Where a platinum electrode wire is soldered to its terminal inside a gel tank, the joint carries up to 150 V and 0.27 A and must stay dry and insulated, even when buffer stands level with it. Taking the floor of a round cup in the acrylic wall, 15 mm in diameter and 1 mm deep, as datum, an M4 post rises 6.5 mm from its centre through a nut 7 mm across flats and 3.2 mm high, and the 0.25 mm wire is wrapped round the post at 4.2 mm and leaves towards the tank's floor, entering a 1.6 mm PTFE sleeve 6 mm from the post's axis. The neighbouring end wall is 11.8 mm from that axis, the buffer is at 4 to 50 °C, cleaning is with detergent and dilute bleach, and 800 joints a year need covering.

A separate cap would need its own seal against the wall and round a thin sleeve. I pot the joint instead, with a two-part polyurethane thick enough to stand in a heap, poured from a cartridge gun with a mixing nozzle while the tank lies with this wall down. It cures at room temperature and right through, where a hot melt would come out above the 100 °C or so at which acrylic softens. It takes the shape of nut, solder and wire whatever their exact form, and locks the nut.

The potting fills the 15 mm cup, whose rim keys it. Buffer creeping in along the wall must pass 1 mm down the cup's side and about 3.5 mm across its floor before it meets a corner of the nut.

It is 9 mm high, which leaves 2.5 mm over the end of the post. At the height of the wire it is still almost its full 7.5 mm in radius, so it grips the first 1.5 mm of the sleeve and no bare wire shows between the two. The top edge is rounded to 5 mm, as a heaped pour settles.

The part in build123d (millimetres):

```python
"""Terminal cover. Potting that fills the wall's cup, locks the nut and seals on the bare wire; the sleeve leaves it along -y."""

from build123d import *

SHEET = 9.5
POST_D = 4
POST_L = 12
NUT_AF = 7
NUT_H = 3.2
COVER_D, COVER_H, COVER_R = 15, 9, 5
CUP = 1                                   # recess that holds and keys the cover
WIRE_D = 0.25
SLEEVE_D = 1.6
WIRE_OFF = NUT_H + 1
SLEEVE_FROM = 6                           # off the post's axis
SHROUD_SEAT = 3                           # recess in the rear wall for shroud and plug
ON = (Align.CENTER, Align.CENTER, Align.MIN)


def make_nut():
    with BuildPart() as nut:
        with BuildSketch():
            RegularPolygon(NUT_AF / 2, 6, major_radius=False)
            Circle(POST_D / 2, mode=Mode.SUBTRACT)
        extrude(amount=NUT_H)
    return nut.part


with BuildPart() as cover:
    Cylinder(COVER_D / 2, COVER_H, align=ON)
    fillet(cover.edges().sort_by(Axis.Z)[-1], COVER_R)
    add(make_nut(), mode=Mode.SUBTRACT)
    Cylinder(POST_D / 2, POST_L - (SHEET - SHROUD_SEAT - CUP), align=ON, mode=Mode.SUBTRACT)
    with Locations((0, 0, WIRE_OFF)):
        Cylinder(POST_D / 2 + 2 * WIRE_D, 2 * WIRE_D, mode=Mode.SUBTRACT)
    for start, d in ((0, WIRE_D), (SLEEVE_FROM, SLEEVE_D)):
        with BuildSketch(Plane.XZ.offset(start)):
            with Locations((0, WIRE_OFF)):
                Circle(d / 2)
        extrude(amount=COVER_D, mode=Mode.SUBTRACT)

result = cover.part
```
